An air cylinder moves the head of a soldering machine up and down. It has to stand clear of the column that carries it, and this part fills the gap.

- 1,200 a year, for dry indoor use.
- Datum: the column's front face and the line of the cylinder's screws.
- The cylinder's back is 14 mm in front of the column. Two M5 screws pass from cylinder to column, 10 mm each side of centre.
- Two 4 mm dowels stand 6 mm out of the column on the same line, 20 mm each side of centre.
- The column is 56 mm wide and ends 8.5 mm above the line. A recess for a guide rail ends 9 mm below it.
- The cylinder pushes with up to 53 N along the column, 27 mm in front of it.

Thickness and holes follow from the neighbours, which leaves outline and material. The cylinder's thrust tries to roll the joint: 53 x 27 = 1,431 N mm. The taller the seat, the less the screws feel it. I use the height there is, 17 mm, flush with the column's top and 0.5 mm clear of the rail's recess. With 8.5 mm from screw line to edge, the pull is 168 N over two M5 screws.

The width matches the column at 56 mm, which leaves 6 mm of metal outside each dowel hole. Those holes are 4.03 mm, so the block slips on by hand and stays put while the cylinder and its long screws are brought up. It is milled from 6061 bar, with all four holes drilled from one side. The two dowel holes are then reamed to 4.03 mm in the same clamping, as a drill alone cuts too wide and too unevenly for that fit.

The model, in CadQuery:

```python
"""Cylinder spacer. x runs from the cylinder's back (x = 0) to the column's front face; the screws' line is at z = 0."""

import cadquery as cq

CLEAR = {3: 3.4, 4: 4.5, 5: 5.5, 6: 6.6}
DOWEL_D, DOWEL_PLAY = 4, 0.03
COLUMN_X = 195
COLUMN_W = 56
SPACER_PIN_Y = 20
CYL_X = 168
CYL_T = 26
CYL_BOLT_Y = 10
SPACER_T, SPACER_H = COLUMN_X - CYL_X - CYL_T / 2, 17

spacer = (
    cq.Workplane("YZ")
    .rect(COLUMN_W, SPACER_H)
    .pushPoints([(s * CYL_BOLT_Y, 0) for s in (-1, 1)])
    .circle(CLEAR[5] / 2)
    .pushPoints([(s * SPACER_PIN_Y, 0) for s in (-1, 1)])
    .circle((DOWEL_D + DOWEL_PLAY) / 2)
    .extrude(SPACER_T)
)

result = spacer
```
